An installer removes this cover to wire a fan, then closes it again. It must seal to IP55 each time and fit only one way round.

Coordinates are from the fan axis, y downward. The box's outer rim is a D lying on its side: an arc of 103.4 mm radius about the axis, cut straight at y = 4 and y = 83.4. Corner radii are 7 mm at the upper cut and 15 mm at the lower. M4 threads are at (±95, 13) and (±58.5, 76). Between rim and cover lies a closed-cell foam gasket, 3 mm thick, which needs 25 to 40% squeeze and has 7.9 mm holes round the screws.

A status lamp must be seen through a 4 mm light pipe at (-73, 29). Wires below need a little headroom. The air is damp, from -25 to +40 °C. Quantity: 4,000 a year.

The seal depends on an even squeeze, whoever tightens the screws. So each screw hole has a pad 2 mm high beneath it. The screws clamp metal to metal, and the 3 mm foam always ends at 2 mm, a squeeze of one third.

Such pads, a raised middle and an odd outline come out of one die, so the cover is die-cast in aluminium A380 with 3 mm walls. The outline repeats the rim's D, which can't be fitted upside down.

The edge is a flat flange for gasket and screws. Inside it the cover rises to 7 mm, which adds 4 mm of headroom for wires and stiffens the middle. The rise starts 14 mm in from the edge, so the screw heads sit flat beside it.

The walls have draft, and the 4.5 mm screw holes are cast with a slight taper. Only the 4 mm hole for the light pipe is drilled.

The part in build123d (millimetres):

```python
"""Terminal cover."""

from math import radians, tan
from build123d import *

PLATE = 500
CLEAR = {3: 3.4, 4: 4.5, 5: 5.5, 6: 6.6, 8: 9}  # ISO 273 clearance holes
DRAFT = 1.5
ROOT = 1
HOUSING_R = 105
HOUSING_FLAT = 85
HOUSING_H = 60
WALL = 3
GASKET_GAP = 2
STOP_D = {4: 7.5, 5: 9.5}
BOX_Y = 4
COVER_H = 7
LID_SCREWS, LID_BOSS_R = [(side * x, y) for side in (-1, 1) for x, y in ((95, 13), (58.5, 76))], 7
LAMP_AT = (-73, 29)
PIPE_D = 4
UP, DOWN = (Align.CENTER, Align.CENTER, Align.MIN), (Align.CENTER, Align.CENTER, Align.MAX)


def drilled(places, d):
    with BuildSketch() as sketch:
        with Locations(*places):
            Circle(d / 2)
    extrude(sketch.sketch, PLATE, both=True, mode=Mode.SUBTRACT)


def clipped(radius, flat, corner=0):
    """A circle with a flat at the bottom."""
    with BuildSketch() as face:
        Circle(radius)
        with Locations((0, flat + radius)):
            Rectangle(2 * radius, 2 * radius, mode=Mode.SUBTRACT)
        if corner:
            fillet(face.vertices().group_by(Axis.Y)[-1], corner)
    return face.sketch


def cored(places, z, d, t):
    """Tapered clearance holes through a cast flange."""
    with Locations(*[(x, y, z) for x, y in places]):
        Cone(d / 2, d / 2 + 0.2, t, align=UP, mode=Mode.SUBTRACT)


def gasket_stops(places, thread_d):
    """Pads under a flange: the screws clamp metal, and the gasket keeps its squeeze."""
    with Locations(*places):
        Cone(STOP_D[thread_d] / 2 - 0.15, STOP_D[thread_d] / 2, GASKET_GAP, align=DOWN)
        Cone(CLEAR[thread_d] / 2 + 0.15, CLEAR[thread_d] / 2, GASKET_GAP, align=DOWN, mode=Mode.SUBTRACT)


def roots(part, z):
    """The edges where walls and bosses rise from the face at z."""
    face = part.faces().filter_by(Axis.Z).filter_by_position(Axis.Z, z - 0.01, z + 0.01)[0]
    return face.inner_wires().edges()


def box_outline(inset):
    """The terminal box takes the housing's lower segment, so its cover fits one way only."""
    lean = HOUSING_H * tan(radians(DRAFT)) + inset
    with BuildSketch() as face:
        add(clipped(HOUSING_R - lean, HOUSING_FLAT - lean, 15))
        split(bisect_by=Plane.XZ.offset(-BOX_Y - inset), keep=Keep.BOTTOM)
        fillet(face.vertices().group_by(Axis.Y)[0], LID_BOSS_R)
    return face.sketch


def cover_dome(inset):
    with BuildPart() as part:
        extrude(box_outline(2 * LID_BOSS_R + inset), COVER_H - inset, taper=3 * DRAFT)
        fillet(part.edges().group_by(Axis.Z)[-1], WALL - 0.7 * inset)
    return part.part


def cover_casting():
    with BuildPart() as part:
        extrude(box_outline(0), WALL, taper=DRAFT)
        add(cover_dome(0))
        fillet(roots(part, WALL), ROOT)
        add(cover_dome(WALL), mode=Mode.SUBTRACT)
        cored(LID_SCREWS, 0, CLEAR[4], WALL)
        gasket_stops(LID_SCREWS, 4)
    return part.part


with BuildPart() as part:
    add(cover_casting())
    drilled([LAMP_AT], PIPE_D)

result = part.part
```
